Design the post that carries a gravel bicycle's saddle. Lengths run along its axis from the mouth of the frame.

- The frame's bore is 27.3 mm wide and deep, with corners of about 13 mm radius in front and 7 mm behind. A wedge presses on the post's front just below the mouth.
- The saddle's head plugs into the open top of the post, which stands at 162 mm in the middle setting.
- From there the saddle must go 25 mm up and 90 mm down. At the top setting at least 105 mm must stay in the frame.
- Worst load: 1,100 N downward, 155 mm behind the post at the mouth.
- The post is slid often, with grit about, and must not corrode fast in the frame.
- 10,000 are needed each year.

The length follows from the settings: 162 + 25 + 105 = 292 mm.

Nothing stops a rider from raising the post past the top setting, where it could break the frame or come out. So a permanent line marked "MIN. INSERTION" runs across its back, 114 mm above the foot: 105 mm in the frame and 9 mm behind the rubber collar that stands on the mouth. The saddle is too high once the line shows above the collar. It is lasered on the anodising, not cut into the wall, which is bent hardest near there. On the front, the wedge would rub it.

The outside is the bore's D shape less 0.05 mm a side, 27.2 mm across, so the post slides but can't turn. A constant section with an open top suits extrusion, so it is 6061-T6. Extrusion alone can leave the width about 0.2 mm out, and the fit has only 0.1 mm of play in all, so the tube is then cold-drawn through a die to size. It is sawn to length with no further machining. Anodising gives it a hard skin against grit and salt.

The wall is settled at the frame's mouth, where 1,100 N x 155 mm gives 170 Nm. Taken as a round tube, which slightly understates the D, a 2.5 mm wall has a section modulus of 1,099 mm³ and sees 155 MPa, against a yield of 240. A 1.5 mm wall would see 230 MPa, with nothing in hand for bumps or for the wedge's pressure.

CAD program (CadQuery, mm):

```python
"""Seatpost.

Z runs up from the post's foot, which is 130 mm below the frame's mouth in the middle setting. The front is -Y.
POST_FOOT and POST_TOP are measured along the post's axis from the crank axle; the mouth is at 420 there.
The "MIN. INSERTION" line, on the back 114 mm above the foot, is lasered and has no depth, so it isn't drawn.
"""

import cadquery as cq

POST_W = 27.2
POST_WALL = 2.5
POST_FOOT = 290
POST_TOP = 582


def post_section(wall=0):
    return (
        cq.Workplane("XY")
        .rect(POST_W - 2 * wall, POST_W - 2 * wall)
        .extrude(POST_TOP - POST_FOOT)
        .edges("|Z and <Y")
        .fillet(13 - wall)
        .edges("|Z and >Y")
        .fillet(7 - wall)
    )


post = post_section().cut(post_section(POST_WALL))

result = post
```
